At the tail of the roof basket, the bar under the luggage also has to tie the two rear rails together. Two a basket, so 40,000 a year.

Work from the bar's front end, on its centre line, x aft and z up. Five 12 mm ribs cross beneath at x = 37, 122, 207, 292 and 377, with their tops at z = -5; weld to each. The lower rear rail, 20 mm in diameter, is centred at x = 462, z = -9.1, and the upper one, 22 mm, at x = 461, z = 110.9. The piece is welded to both. Over its first 30 mm a sleeve with a 10.6 mm bore is slipped on and welded.

One foot of a box may put 223 N between two ribs, half as much again over bumps. Outdoor use, powder coated after welding.

Floor bar and rear upright are one S235 tube, bent once, which saves a joint at the tail where luggage would catch. The sleeve's bore calls for 10 mm outside. With a 1.5 mm wall the modulus is 75 mm³, so a 223 N foot in an 85 mm bay gives 64 MPa, and 95 over bumps.

The bend radius comes from the lower rail. At 17.7 mm on the centre line, the outside of the bend just touches it: the centres are 32.7 mm apart, which is 17.7 + 5 + 10. The weld then has no gap to bridge.

The upright stands at x = 461, directly under the upper rail, and its end is notched 2 mm deep to the 22 mm curve, so the full rim meets the rail. The front end is left square for the sleeve.

The model, in CadQuery:

```python
"""Rear runner."""

from math import sqrt
import cadquery as cq

WIDTH = 910
RAIL_RISE = 120
UPPER_D, LOWER_D = 22, 20
TAIL = 698
UPPER_Y, LOWER_Y = (WIDTH - UPPER_D) / 2, (WIDTH - LOWER_D) / 2
UPPER_TAIL = TAIL - UPPER_D / 2
RIB_D, RIB_R, RIB_PITCH, RIBS = 12, 40, 85, 5
RUNNER_WALL = 1.5
MIDDLE_RIBS, REAR_RIBS = ([first + i * RIB_PITCH for i in range(RIBS)] for first in (-170, 263))
RIB_DROP = RIB_R - sqrt((RIB_R + (RIB_D + LOWER_D) / 2) ** 2 - (RIB_R + LOWER_Y - UPPER_Y) ** 2)  # the bends lie on the lower rail
RIB_RISE = RAIL_RISE + RIB_DROP
NOTCH = 2  # so deep that the tube's whole rim meets the upper rail
RIB_TOP = RIB_RISE - UPPER_D / 2 + NOTCH
RUNNER_D = 10
RUNNER_R = 17.7
SET_DOWN = 0.04
RUNNER_LIFT = (RIB_D + RUNNER_D) / 2 - SET_DOWN
COUPLER_L = 60
COUPLER_GAP = 7
COUPLER_X = [ribs[0] - COUPLER_GAP - COUPLER_L / 2 for ribs in (MIDDLE_RIBS, REAR_RIBS)]  # where the runners meet
RUNNER_REACH = UPPER_TAIL - COUPLER_X[1]

path = (
    cq.Workplane("XZ")
    .moveTo(0, 0)
    .lineTo(RUNNER_REACH - RUNNER_R, 0)
    .tangentArcPoint((RUNNER_R, RUNNER_R))
    .lineTo(RUNNER_REACH, RIB_TOP - RUNNER_LIFT)
    .wire()
)
notch = (
    cq.Workplane("XZ", origin=(RUNNER_REACH, 0, RIB_RISE - RUNNER_LIFT))
    .circle(UPPER_D / 2)
    .extrude(RUNNER_D, both=True)
)

result = (
    cq.Workplane("YZ")
    .circle(RUNNER_D / 2)
    .circle(RUNNER_D / 2 - RUNNER_WALL)
    .sweep(path)
    .cut(notch)
)
```
